- Front top rail of a picking platform's guard; it also houses and locks two sliding side extensions.
- Datum: the rail's middle.
- Carried by two uprights, 665 mm to each side.
- From each end a 20 mm square tube slides in, and must run free even with dirt and paint.
- Pushed in, each extension's end frame has its inner face at 705 mm, and should come to rest on this rail.
- Spring pins of 8 mm diameter, in weld nuts, act from below at 610 mm to each side. They rise 10 mm from the nut's face and must lock into the inner tube.
- Load: 500 N horizontally, anywhere along it.
- Outdoors, held by bare hands.
- Quantity: 30 a year.

The rail has to be hollow for the sliding tubes and stiff enough for the push. In the middle, 500 N over a span of 1,330 mm gives 166 N m. A 30 x 30 x 1.5 tube in S355 has about 1,460 mm³, so 114 MPa.

Its 27 mm bore leaves 3.5 mm round the inner tubes, so paint and grit don't jam them. The thin wall helps the lock too: of the pin's 10 mm, 1.5 goes through the wall and 3.5 across the gap, which leaves 5 to enter the inner tube.

Sawn to 1,410 mm, the rail's own ends are the stops for both extensions. Two 9 mm holes in the underside pass the pins with 0.5 mm all round. The ends are deburred, then it is powder coated with the guard.

CAD program (build123d, mm):

```python
"""Index rail."""

from build123d import *

SIDES = (-1, 1)  # right, left
Z = Vector(0, 0, 1)
EDGE_BREAK = 0.3  # brushed on to the tube's ends
RAILING = (30, 30, 1.5)
SIDE_X = 720
LONG_RAIL_L = 2 * SIDE_X - RAILING[0]
INDEX_X = 610
INDEX_PIN = 8


def box_section(w, h, wall):
    with BuildSketch() as section:
        RectangleRounded(w, h, 2 * wall)
        RectangleRounded(w - 2 * wall, h - 2 * wall, wall, mode=Mode.SUBTRACT)
    return section.sketch


def tube(section, plane, start, end):
    """A length of rectangular tube along the plane's normal, its ends deburred inside and out."""
    length = extrude(plane.offset(start) * box_section(*section), amount=end - start, dir=plane.z_dir)
    chamfer(length.faces().filter_by(plane).edges(), EDGE_BREAK)


def hole(at, along, d, depth):
    with Locations(Plane(at, z_dir=along)):
        Cylinder(d / 2, depth, align=(Align.CENTER, Align.CENTER, Align.MIN), mode=Mode.SUBTRACT)


with BuildPart() as rail:
    tube(RAILING, Plane.YZ, -LONG_RAIL_L / 2, LONG_RAIL_L / 2)
    for s in SIDES:
        hole((s * INDEX_X, 0, -RAILING[1] / 2), Z, INDEX_PIN + 1, RAILING[2])

result = rail.part
```
